This part joins a robot joint's gear to the next casting and carries everything beyond it: 204 N m at the peak, as torque or as tilting.

Datum is the joint axis and the mouth of the casting's bore; depths run into the bore. The bore is 106 mm, 13 deep. Sixteen countersunk M4 × 10 come in radially 5.8 mm deep, first at 11.25°, their tips at radius 47.9. The bore's floor has a 3.1 mm hole, 4.5 deep, for a 3 mm pin at 0° on a 94 mm circle.

The gear's 85 mm ring enters to 6 mm depth and takes sixteen M4 × 20 on a 77 mm circle, first at 11.25°. A 22 mm tube is bonded on the axis, seated at 11.4 mm. At the far face a wire guide snaps into a 16 mm hole through a 1.6 mm wall, and a bracket needs two M3 at X 23.5, Y ±6. Gear grease stays in, dust stays out. 1,500 a year.

The radial screws decide the material. Each takes 204 / 0.053 / 16 = 241 N at peak torque, the worst one 2 × 204 / (16 × 0.053) = 481 N in tilting, and an M4 × 10 has only about 5 mm of thread here, so I turn the disc from 7075-T6.

The threads are 6.8 mm deep and their core holes 8.2. That ends 2.3 mm short of the gear ring's pocket, and a drill point uses about 1 mm of it. They sit 0.1 mm nearer the mouth than the countersinks, so the heads pull the disc onto the bore's floor.

The spigot is 105.96 mm, for 0.04 mm play. Between pocket and far face stands a 7 mm web. The gear screws' heads are sunk 4.2 mm into it, which leaves 2.8 mm under them. A face groove for a 65 × 1.5 O-ring lies inside the screw circle and keeps the grease from the screw holes. A second groove round the spigot keeps dust out.

The part in build123d (millimetres):

```python
"""Large output flange. Z = 0 is the mouth of the casting's bore and Z points out of it, so a depth of 6 mm is Z = -6."""

from types import SimpleNamespace
from build123d import *

SHOULDER_HEIGHT = 169.2
SHOULDER_OFFSET = 148.4
UPPER_ARM_LENGTH = 425
FOREARM_LENGTH = 392
WRIST_OFFSET = 110.7
SHOULDER_ANGLE = 14
ELBOW_ANGLE = 63
TOOL_ANGLE = -63
PITCH = {2: 0.4, 3: 0.5, 4: 0.7, 5: 0.8, 6: 1, 8: 0.5, 20: 1.5}  # M8 and M20 are the fine threads of the sockets
CLEARANCE = {2: 2.4, 3: 3.4, 4: 4.5, 6: 6.6, 8: 9}
PILOT_PLAY = 0.04  # off a spigot's diameter
LEAD_IN = 0.5
EDGE = 0.3
LARGE = SimpleNamespace(
    name="Large", d=120, offset=SHOULDER_OFFSET, bend=63, port=75, band=11.5,
    slant=42, window=(64, 47), cap_screws=(50, 31), cap_key=0, cap_crown=220, cap_edge=12,
    cap=[(42, -4, 10, 74, 53.5), (10, -11, 64, 42, 43)],  # tilt, x, z, half length, half width
    # port and output flange
    spigot=106, spigot_length=13, throat=84, port_screw=4, port_screws=16, port_screw_at=5.8, port_thread=8.1,
    dowel_circle=94, cord=1.5, groove=(103.5, -11.4, 2), seam_seal=115.5,
    # size 25 hat-type strain wave unit
    reducer=110, ring_circle=102, ring_screws=12, ring_face=5, spline=85, spline_circle=77, spline_screws=16, spline_span=(-6, 4),
    screw=4, counterbore=(8, 4.2), flexspline=62, race=88, brim=(25, 28),
    spline_ring=(65, 1.5), brim_ring=(90, 1.5),  # the O-rings that shut its grease room: bore and cord
    # shaft, bearings 6806 and motor
    tube=(17, 22), shaft_bore=23, shaft_end=28, flat=13, cam_top=9, bearing=(30, 42, 7), seal=(30, 37, 4), tube_seal=(22, 30, 4), hub=50,
    snap=(1.5, 2.3), snap_grooves=(29, 43.2),  # Seeger snap rings SW 30 and SB 42: thickness and width, diameters of their grooves
    plate=3, flange=3, sleeve=82, stator=(53, 78, 32), rotor=(33, 52), spring=1.5, lip=1.5,
    nest=4,  # the rear end winding reaches this far over the rear bearing
    plate_screw=(5, 0.7),  # length, and its head below the bearing plate's face
    # brake, encoders, tail bearing F6704 and drive board
    post_circle=70, brake=62, square=(33, 40), tracks=(36, 50), tail=(20, 27, 4), board=82, board_hole=16,
    # the bus: radius of the cable guides' flare, bore of the clamp, and its direction and distance from the axis
    guide_bend=6, clamp=4.8, clamp_at=(50, 23),
)
SMALL = SimpleNamespace(
    name="Small", d=84, offset=WRIST_OFFSET, bend=44, port=55, band=10,
    slant=45, window=(46, 33), cap_screws=(35, 24), cap_key=2, cap_crown=60, cap_edge=12,
    cap=[(45, -3, 3, 54.5, 38.5), (13, -12, 52, 27, 29.5)],
    # port and output flange
    spigot=72, spigot_length=11, throat=54, port_screw=3, port_screws=8, port_screw_at=5.2, port_thread=7.2,
    dowel_circle=62, cord=1, groove=(70.4, -9.5, 1.3), seam_seal=79.5,
    # size 14 hat-type strain wave unit
    reducer=70, ring_circle=64, ring_screws=8, ring_face=4, spline=50, spline_circle=44, spline_screws=8, spline_span=(-5, 1),
    screw=3, counterbore=(6, 3.2), flexspline=36, race=53, brim=(16, 18.5),
    spline_ring=(37, 0.8), brim_ring=(55, 1),
    # shaft, bearings 6803 and motor
    tube=(8, 12), shaft_bore=12.5, shaft_end=16, flat=7.4, cam_top=7, bearing=(17, 26, 5), seal=(17, 23, 3), tube_seal=(12, 18, 3), hub=31,
    snap=(1.2, 1.75), snap_grooves=(16.3, 26.8),  # Seeger snap rings SW 17 and SB 26
    plate=2, flange=2.5, sleeve=54, stator=(30, 50, 16), rotor=(19, 29), spring=1, lip=1, nest=0,
    plate_screw=(4, 0.15),
    # brake, encoders, tail bearing F6700 and drive board
    post_circle=45, brake=38, square=(19.5, 23.5), tracks=(26, 37), tail=(10, 15, 4), board=55, board_hole=9,
    # the bus
    guide_bend=4.5, clamp=4, clamp_at=(90, 16.5),
)
BRAKE_FLANGE = 3
BRAKE_HEIGHT = 13
POST_LENGTH = 22
SPACER_LENGTH = 5
CARRIER_THICKNESS = 2
BOARD_THICKNESS = 1.6
END_WINDING = 4
for j in (LARGE, SMALL):
    j.seam = j.offset - j.port  # from the crossing of the axes to the output seam
    j.sleeve_face = j.brim[1] + j.plate
    j.shoulder = j.sleeve_face + j.flange
    j.front_seat = j.shoulder - 1 - j.bearing[2]
    j.rear_seat = j.shoulder + j.stator[2] + 1 - j.nest
    j.back = j.rear_seat + j.bearing[2] + j.spring + j.lip
    j.stack = (j.shoulder + END_WINDING, j.shoulder + j.stator[2] - END_WINDING)
    j.shaft_top = j.back + BRAKE_HEIGHT + 4
    j.carrier = j.back + BRAKE_FLANGE + POST_LENGTH
    j.board_at = j.carrier + CARRIER_THICKNESS + SPACER_LENGTH
    j.passage = max(j.sleeve, j.board) + 2  # the drive's way in, machined through shoulder ring and cap lugs
CAP_STOP = (5.2, 1)  # a collar under each screw bears on the housing and leaves the gasket two thirds
DOWEL = (3, 8)
BASE_HEIGHT = SHOULDER_HEIGHT - LARGE.seam
DOWN = (Align.CENTER, Align.CENTER, Align.MAX)


def outline(*corners):
    """A half section as (radius, z) points, from corners (diameter, z) or (diameter, z, chamfer)."""
    spots, points = [Vector(c[0] / 2, c[1]) for c in corners], []
    for k, corner in enumerate(corners):
        sides = (spots[k - 1], spots[(k + 1) % len(spots)])
        points += [spots[k] + (side - spots[k]).normalized() * corner[2] for side in sides] if corner[2:] else [spots[k]]
    return [(p.X, p.Y) for p in points]


def section(points, blends=()):
    """blends: the corners that are rounded, as (diameter, z, radius)."""
    with BuildSketch(Plane.XZ) as half:
        Polygon(*points, align=None)
        for d, z, radius in blends:
            fillet(half.vertices().sort_by_distance((d / 2, z))[0], radius)
    return half.sketch


def ring(bore, d, z0, z1, *chamfer):
    return outline((bore, z0, *chamfer), (d, z0, *chamfer), (d, z1, *chamfer), (bore, z1, *chamfer))


def circle_of(d, count, z=0, start=0, down=False):
    """Places on a bolt circle, looking up or down."""
    return [Rot(Z=start + k * 360 / count) * Pos(d / 2, 0, z) * Rot(X=180 * down) for k in range(count)]


def radial(radius, z, angle):
    """A place on a cylinder, looking outward."""
    return Rot(Z=angle) * Pos(radius, 0, z) * Rot(Y=90)


def drill(places, d, depth):
    """Holes into the part that is being built, from just above each place."""
    with Locations(*[place * Pos(Z=0.01) for place in places]):
        Cylinder(d / 2, depth + 0.01, align=DOWN, mode=Mode.SUBTRACT)


def tap_drill_depth(size, depth):
    return depth + 2 * PITCH[size]


def tap(places, size, depth):
    """Blind threads, with the core hole running on below them."""
    drill(places, size, depth)
    drill(places, size - PITCH[size], tap_drill_depth(size, depth))


DRAW = 0.1  # the threads lie this much nearer the mouth than the countersinks, so the heads draw the spigot onto the port's floor
DOWEL_DEPTH = 4.5


def port_screw_places(j, d, draw=0):
    return [radial(d / 2, draw - j.port_screw_at, (k + 0.5) * 360 / j.port_screws) for k in range(j.port_screws)]


def dowel_place(j):
    return Pos(j.dowel_circle / 2, 0, -j.spigot_length)


def side_port(j):
    return Plane((j.port, 0, 0), x_dir=(0, 0, 1), z_dir=(1, 0, 0)).location


def end_port(j):
    return Plane((0, 0, -j.port), x_dir=(-1, 0, 0), z_dir=(0, 0, -1)).location


def spigot_corners(j):
    """A spigot with its O-ring groove, from its tip to the port's mouth."""
    d, (root, low, width) = j.spigot - PILOT_PLAY, j.groove
    return [(d, -j.spigot_length, LEAD_IN), (d, low), (root, low), (root, low + width), (d, low + width)]


def drill_spigot(j, at, depth=None):
    tap([at * place for place in port_screw_places(j, j.spigot, DRAW)], j.port_screw, depth or j.port_thread)
    drill([at * dowel_place(j) * Rot(X=180)], DOWEL[0], DOWEL_DEPTH + 1.5)


def slant(j):
    """The face that the cap sits on."""
    return Pos(j.cap[0][1], 0, j.cap[0][2]) * Rot(Y=-j.slant)


BASE_PORT = Pos(Z=BASE_HEIGHT)
TUBE_STOP = BOARD_THICKNESS  # the lip in the output flange: the cable tube is seated on it, and a cable guide snaps into it
FACE_GROOVES = {0.8: (1.1, 0.6), 1: (1.35, 0.75), 1.5: (2.1, 1.15)}  # width and depth by the O-ring's cord: squeezed a quarter, filled to three quarters


def spline_screw_places(j, z):
    return circle_of(j.spline_circle, j.spline_screws, z, 180 / j.spline_screws, down=True)


def face_groove(bore, cord, face, inward):
    width, depth = FACE_GROOVES[cord]
    return section(ring(bore, bore + 2 * width, face, face + inward * depth))


CABLE_BRACKET_SCREWS = [Pos(23.5, y) * Rot(X=180) for y in (-6, 6)]
CABLE_BRACKET_THREAD = 4.8
CLAMP = (6, 1, 6.5)  # width, strap, and from its screw to the middle of its eye
LARGE_FLANGE_THREAD = 6.8


def flange_thread(j):
    return LARGE_FLANGE_THREAD if j is LARGE else j.port_thread


def output_flange_outline(j):
    tip, floor = -j.spigot_length, j.spline_span[0]
    return outline((j.board_hole, tip, EDGE), *spigot_corners(j), (j.spigot - PILOT_PLAY, 0, EDGE), (j.spline + PILOT_PLAY, 0, LEAD_IN),
                   (j.spline + PILOT_PLAY, floor), (j.tube[1], floor, LEAD_IN), (j.tube[1], tip + TUBE_STOP), (j.board_hole, tip + TUBE_STOP))


def clamp_post_place(j, z):
    """Its X points to the clamp's eye."""
    angle, radius = j.clamp_at
    return Rot(Z=angle) * Pos(radius + CLAMP[2], 0, z) * Rot(Z=180)


LARGE.pad, SMALL.pad = (23.6, 14, 22), (15.3, 8, 15)  # radius of its middle, width, length
X, Y, Z = Vector(1, 0, 0), Vector(0, 1, 0), Vector(0, 0, 1)
UPPER = Z.rotate(Axis.Y, SHOULDER_ANGLE)
FORE = Z.rotate(Axis.Y, SHOULDER_ANGLE + ELBOW_ANGLE)
SHOULDER = Z * SHOULDER_HEIGHT - Y * SHOULDER_OFFSET
ELBOW = SHOULDER + UPPER * UPPER_ARM_LENGTH
WRIST = ELBOW + Y * SHOULDER_OFFSET + FORE * FOREARM_LENGTH


def frame(origin, port, drive):
    return Plane(origin, x_dir=port, z_dir=drive).location


LARGE.housings = [frame(Z * SHOULDER_HEIGHT, -Y, Z), frame(SHOULDER, UPPER, -Y), frame(ELBOW, -UPPER, -Y)]
SMALL.housings = [frame(WRIST, -FORE, Y), frame(WRIST - Y * WRIST_OFFSET, Y, -X), frame(WRIST + (X - Y) * WRIST_OFFSET, -X, Z)]
FOREARM_ELBOW = frame(ELBOW + Y * SHOULDER_OFFSET, FORE, Y)
TOOL = Pos(SMALL.housings[2].position - Z * SMALL.seam) * Rot(Z=TOOL_ANGLE)
LARGE.outputs = [BASE_PORT, LARGE.housings[0] * side_port(LARGE), FOREARM_ELBOW * end_port(LARGE)]
LARGE.ports = [*LARGE.outputs, *[place * side_port(LARGE) for place in (*LARGE.housings[1:], FOREARM_ELBOW)]]
SMALL.outputs = [SMALL.housings[1] * side_port(SMALL), SMALL.housings[2] * side_port(SMALL), TOOL]
SMALL.ports = [*SMALL.outputs, SMALL.housings[0] * side_port(SMALL)]
for j in (LARGE, SMALL):
    j.drives = [place * Pos(Z=-j.seam) for place in j.housings]
    j.caps = [place * slant(j) * Pos(Z=CAP_STOP[1]) for place in j.housings]
    j.guides = [place for drive, output in zip(j.drives, j.outputs)
                for place in (drive * Pos(Z=j.board_at + BOARD_THICKNESS), output * Pos(Z=-j.spigot_length) * Rot(X=180))]
    j.posts = [place * clamp_post_place(j, j.board_at + BOARD_THICKNESS) for place in j.drives]
j = LARGE

with BuildPart() as part:
    revolve(section(output_flange_outline(j)), Axis.Z)
    revolve(face_groove(*j.spline_ring, j.spline_span[0], -1), Axis.Z, mode=Mode.SUBTRACT)
    drill(spline_screw_places(j, -j.spigot_length), CLEARANCE[j.screw], j.spigot_length)
    drill(spline_screw_places(j, -j.spigot_length), *j.counterbore)
    drill_spigot(j, Pos(), flange_thread(j))
    if j is LARGE:
        tap([Pos(Z=-j.spigot_length) * place for place in CABLE_BRACKET_SCREWS], 3, CABLE_BRACKET_THREAD)

result = part.part
```
